A lithium pouch cell lies in a moulded bay inside a plush toy. Design what shuts the bay; we build 50,000 toys a year.

Work from the bay's rim plane and its centre, seen from outside, x right and y up. The opening is 44 × 31 mm, its walls about 1 mm thick at the rim. Two bosses, 4.5 mm across and level with the rim, take 2 mm screws at (9.7, 20.6) and (−9.7, −20.6). The cell's face is 1.2 mm below the rim, and it needs that room to swell.

Outside, a speaker's magnet, 11 mm across, faces the bay at (0, 9), 2.3 mm above the rim. The speaker is only stuck to its foam ring, and nothing else presses it there, so your part must keep it pressed outward against the ring, with about 5 N. Wires cross the gap beside it.

It takes a hard cover with something on its outside to reach the speaker. I mould it in ABS as a flat plate, 46.4 × 33.4 × 1.2 mm, which rests on the bay's walls and leaves all of the swelling room.

A plain thick plate would fill the gap where the wires run. Instead a cross of ribs, 1 mm wide and 1.1 mm high, meets the magnet at exactly 2.3 mm. The 5 N bends the plate by 5 × 6.5 × 24.5 / 31 = 26 N mm. On a 24 mm strip that is 4.5 MPa, little for ABS.

Two rounded tabs reach the bosses. Under each, a collar 0.8 mm deep drops over the boss with 0.15 mm of play, so the lid finds its place before the screws go in, and they needn't take side loads.

The part in FreeCAD (millimetres):

```python
"""Cell lid. Shuts the cell in a hard box. Its cross of ribs bears on the speaker's magnet and squeezes the speaker's gasket."""

import math
import FreeCAD as App
import Part
from FreeCAD import Vector

BOSS_D = 4.5
CLEAR_D = 2.3
RIB = 1
SQUEEZED = 1
PLATE_Y = 3.5
PLATE_T = 1.4
THIN = 1.2
CELL_L, CELL_W, CELL_T, CELL_BOARD, CELL_TAPE, CELL_SWELL = 40, 30, 8, 3, 0.5, 1.2  # 803040 pouch
BAY_W, BAY_H, BAY_DEEP = CELL_L + CELL_BOARD + 1, CELL_W + 1, CELL_TAPE + CELL_T + CELL_SWELL
LID_Y, LID_SCREWS, LID_COLLAR = PLATE_Y + PLATE_T + BAY_DEEP, [(-9.7, 20.6), (9.7, -20.6)], 0.8
SPEAKER_X = 0
SPEAKER_Z = 9
SPEAKER_D = 20
SPEAKER_T = 3.6
MAGNET_D = 11
SPEAKER_SEAT_Y = 21.5


def seen_from_back(places, z=0.0):
    return [(-x, high - z) for x, high in places]


def collars(places, height):
    """Low rings that locate a piece on the bosses of another."""
    rings = []
    for x, y in places:
        base = Vector(x, y, -height)
        outer = Part.makeCylinder(BOSS_D / 2 + 0.15 + RIB, height, base)
        rings.append(outer.cut(Part.makeCylinder(BOSS_D / 2 + 0.15, height, base)))
    return rings


def tab(x, z, width):
    """Round-ended ear that carries a screw beyond the edge of the plate."""
    r = width / 2
    root = z - math.copysign(width, z)
    left, right = Vector(x - r, z, 0), Vector(x + r, z, 0)
    tip = Vector(x, z + math.copysign(r, z), 0)
    left_root, right_root = Vector(x - r, root, 0), Vector(x + r, root, 0)
    outline = Part.Wire([
        Part.makeLine(left_root, left),
        Part.Arc(left, tip, right).toShape(),
        Part.makeLine(right, right_root),
        Part.makeLine(right_root, left_root),
    ])
    return Part.Face(outline).extrude(Vector(0, 0, THIN))


screws, reach = seen_from_back(LID_SCREWS), BOSS_D + 0.3 + 2 * RIB

width, height = BAY_W + 2 * THIN, BAY_H + 2 * THIN
lid = Part.makeBox(width, height, THIN, Vector(-width / 2, -height / 2, 0))
lid = lid.makeFillet(1 + THIN, [e for e in lid.Edges if e.BoundBox.ZLength > THIN / 2])
lid = lid.multiFuse([tab(x, z, reach) for x, z in screws]).removeSplitter()
for x, z in screws:
    lid = lid.cut(Part.makeCylinder(CLEAR_D / 2, THIN + 2, Vector(x, z, -1)))

lid = lid.multiFuse(collars(screws, LID_COLLAR)).removeSplitter()

rib_h = SPEAKER_SEAT_Y - SQUEEZED - SPEAKER_T - LID_Y - THIN
ribs = [
    Part.makeBox(w, h, rib_h, Vector(-SPEAKER_X - w / 2, SPEAKER_Z - h / 2, THIN))
    for w, h in [(SPEAKER_D + 4, RIB), (RIB, MAGNET_D + 2)]
]
lid = lid.multiFuse(ribs).removeSplitter()

result = lid
Part.show(result)
```
